We need a stiffener for the walls of a square vacuum chamber. The chamber is a welded tube of 304 stainless, 234.6 mm across outside and 228.6 inside, with a 3 mm wall. At two stations along it, all four walls need support, and the four stiffeners of a station must join at the corners into a closed frame.

Each one carries about 101 mm of the chamber's length at full vacuum, which is 10.3 N per mm of its own length. Two aluminium strips, 50 wide and 3 thick, lie on each wall, centred 50 mm either side of its middle. They are slid in lengthwise after welding and must pass beneath the stiffener.

The cabinet's sheet is 64 mm from the wall; keep at least 30 mm of that for insulation. The wall reaches about 260 °C. Yearly need: 4,800.

A flat bar on edge is far stiffer than the same bar laid flat. A tee would be stiffer still for its weight, but takes more cutting and welding. It is laser cut from 3 mm 304, the same steel as the wall, so it welds well and grows with it.

The bar is 30 high, which leaves 34 mm for insulation. It is 264.6 long: one end stops at the chamber's corner, the other runs 30 past it and covers the end of the next bar. Four identical bars so close the frame.

In a closed frame the corner moment is 10.3 x 228.6²/12 = 45 N m. The bar alone, with a section modulus of 3 x 30²/6 = 450 mm³, sees 100 MPa there, near 304's yield when hot; the welded wall, as its flange, about halves that.

Two notches, 51.2 wide and 3.6 high, let the strips through with 0.6 to spare on each side and above. The bar then stands on three feet, which are stitch welded. Beside the middle foot 26.4 mm of height remains, and the stress is about 56 MPa.

CAD program (FreeCAD, mm):

```python
"""Rib. Four make a hoop, each running past the end of the next. It stands on three feet, and two spreaders pass under it."""

import FreeCAD as App
import Part
from FreeCAD import Vector

OPENING = 228.6
WALL = 3
HALF_OUT = OPENING / 2 + WALL
RIB_H = 30
BRACE_UP = 50
SPREADER_W = 50
SPREADER_T = 3
SPREADER_PLAY = 0.6

notch = SPREADER_W / 2 + SPREADER_PLAY
rib = Part.makeBox(2 * HALF_OUT + RIB_H, RIB_H, WALL, Vector(-HALF_OUT, 0, 0))
for x in (-BRACE_UP, BRACE_UP):
    rib = rib.cut(Part.makeBox(2 * notch, SPREADER_T + SPREADER_PLAY, WALL, Vector(x - notch, 0, 0)))

result = rib
Part.show(result)
```
